- One of four feet under an 11.4 kg drone. It must soften landings on hard ground and be replaceable from below.
- Worst landing: 168 N on one foot.
- Datum: inner fixing screw, on the underside of the body plate; x points outward along the arm. The ground is 33 mm below.
- Fixing: two M3 screws at x = 0 and 16, with 7 mm washers, driven from below into the arm.
- Other screw heads stand out of the plate and must not be loaded: M3 at (17, ±8), 5.7 mm wide and 1.65 high; M4 at (-9, 0), 7.6 mm wide.
- The ground contact should lie outside the screws, for a wider stance.
- Grit, grass, sun.
- 240 a year, the same part at every corner.

A rigid foot would pass the landing shock into the plate, so this one is TPU, which gives and springs back. It is moulded: 240 a year justify a simple two-plate tool, and the shape needs no slides.

The seat is 34 x 26 mm and 3 mm thick. Two recesses, 6.2 mm wide and 2 mm deep, clear the M3 heads, and the seat's heel stops short of the M4 head. From there the leg leans outward to a 21 x 18 mm sole, whose middle lies 35.5 mm outside the inner screw.

A solid leg would be stiff and would sink as it cooled. It is therefore cored from below, through the sole and the inner side, which leaves a 6 mm toe wall and two flanks. The core has 1° of draft, and the same opening lets the washers and a key reach both screws.

CAD program (build123d, mm):

```python
"""Foot. x runs outward along the arm from the motor's axis, so the inner fixing screw is at x = -202. z = 0 is the underside of the body plate."""

import math
from build123d import *

SIDES = (1, -1)
CLEAR = {2: 2.4, 3: 3.4, 4: 4.5}  # ISO 273 medium clearance holes
FOOT_H = 33
ROOT_SCREWS = [(-211, 0, 4)] + [(-185, s * 8, 3) for s in SIDES]  # x, y, thread
FOOT_TOP, FOOT_SOLE, FOOT_SEAT = (-207, -173, 26, 5), (-177, -156, 18, 7), 3
FOOT_SCREWS, FOOT_WALL, FOOT_DRAFT = (-202, -186), 6, 1


def rounded(corners):
    """A face through corners (x, y) or (x, y, radius)."""
    with BuildSketch() as face:
        Polygon(*[c[:2] for c in corners], align=None)
        for x, y, radius in (c for c in corners if len(c) > 2):
            fillet(face.vertices().sort_by_distance((x, y, 0))[0], radius)
    return face.sketch


def about_x(half):
    return half + [(c[0], -c[1], *c[2:]) for c in reversed(half)]


toe, lean = FOOT_TOP[1], math.atan((FOOT_SOLE[1] - FOOT_TOP[1]) / (FOOT_H - FOOT_SEAT))
with BuildPart() as core:
    with BuildSketch(Plane.XY.offset(-FOOT_SEAT)):
        add(rounded(about_x([(FOOT_TOP[0] - 5, -7), (FOOT_SCREWS[1] + 4, -6.5, 10), (FOOT_SOLE[1] - 4, -2)])))
    extrude(amount=-FOOT_H, taper=-FOOT_DRAFT)
    split(bisect_by=Plane((toe, 0, -FOOT_SEAT), z_dir=(math.cos(lean), 0, math.sin(lean))).offset(-FOOT_WALL), keep=Keep.BOTTOM)
with BuildPart() as foot:
    for z, (x0, x1, width, radius) in ((0, FOOT_TOP), (-FOOT_SEAT, FOOT_TOP), (-FOOT_H, FOOT_SOLE)):
        with BuildSketch(Plane.XY.offset(z)):
            with Locations(((x0 + x1) / 2, 0)):
                RectangleRounded(x1 - x0, width, radius)
    loft(ruled=True)
    add(core.part, mode=Mode.SUBTRACT)
    with Locations(*[(x, 0) for x in FOOT_SCREWS]):
        Hole(CLEAR[3] / 2, FOOT_SEAT)
    with Locations(*[(x, y) for x, y, _ in ROOT_SCREWS[1:]]):
        Hole(3.1, 2)  # over the heads of the arm's screws

result = foot.part
```
